A cabinet door hangs on two hinges, each made of four steel knuckles in a row, and this pin joins them. The knuckles have a 6.3 mm bore, are 12.4 mm across outside, and make a stack 55.6 mm long on a vertical axis. The pin goes in from above and must come out by hand, without special tools, when the door is taken off. A standard 5 mm retaining clip to DIN 6799, 0.7 mm thick, holds it below the stack.

The door's weight rests on the knuckles themselves. The pin takes only side load: 28 N from the hanging door and up to 75 N from a pull on its handle. The faces of door and post lie 6.2 mm behind the axis, and nothing on the pin may touch them. Indoor use; 6,000 a year.

Side load is about 100 N on a section of 28 mm², under 4 MPa, so strength does not set the size. The bore does: a 6 mm shank leaves 0.3 mm for plating and easy withdrawal.

At 6,000 a year the pin is cold headed from C10C steel, which forms the head without cutting. The groove is then rolled and the pin zinc plated. The head is 9 mm across and 2.5 high. It overlaps the bore by 1.35 mm all round and stays 1.7 mm clear of the door's face.

The clip's groove starts 56 mm below the head, which leaves 0.4 mm of end play over the stack. It is 0.75 mm wide and only 0.5 mm deep, shallow enough to roll. A tail of 2.75 mm remains below it to back up the clip. Both ends have 0.6 mm chamfers, and the lower one leads the pin through the knuckles.

The model, in OpenSCAD:

```openscad
// Hinge pin.

$fn = 96;

HINGE_H = 56;
HINGE_PIN = 6;
PIN_HEAD = [9, 2.5];  // diameter, height
PIN_TAIL = 3.5;
CLIP_D = 5;
CLIP_T = 0.7;
CHAMFER = 0.6;
eps = 0.01;

// Cylinder standing on z = 0 with its top edge chamfered.
module chamfered_cylinder(d, h, c) {
    rotate_extrude()
        polygon([[0, 0], [d / 2, 0], [d / 2, h - c], [d / 2 - c, h], [0, h]]);
}

module shank() {
    mirror([0, 0, 1])
        translate([0, 0, -eps])
            chamfered_cylinder(HINGE_PIN, HINGE_H + PIN_TAIL + eps, CHAMFER);
}

module clip_groove() {
    groove_w = CLIP_T + 0.05;
    translate([0, 0, -HINGE_H - groove_w])
        difference() {
            cylinder(d = HINGE_PIN + 1, h = groove_w);
            translate([0, 0, -eps])
                cylinder(d = CLIP_D, h = groove_w + 2 * eps);
        }
}

module pin() {
    difference() {
        union() {
            chamfered_cylinder(PIN_HEAD[0], PIN_HEAD[1], CHAMFER);
            shank();
        }
        clip_groove();
    }
}

pin();
```
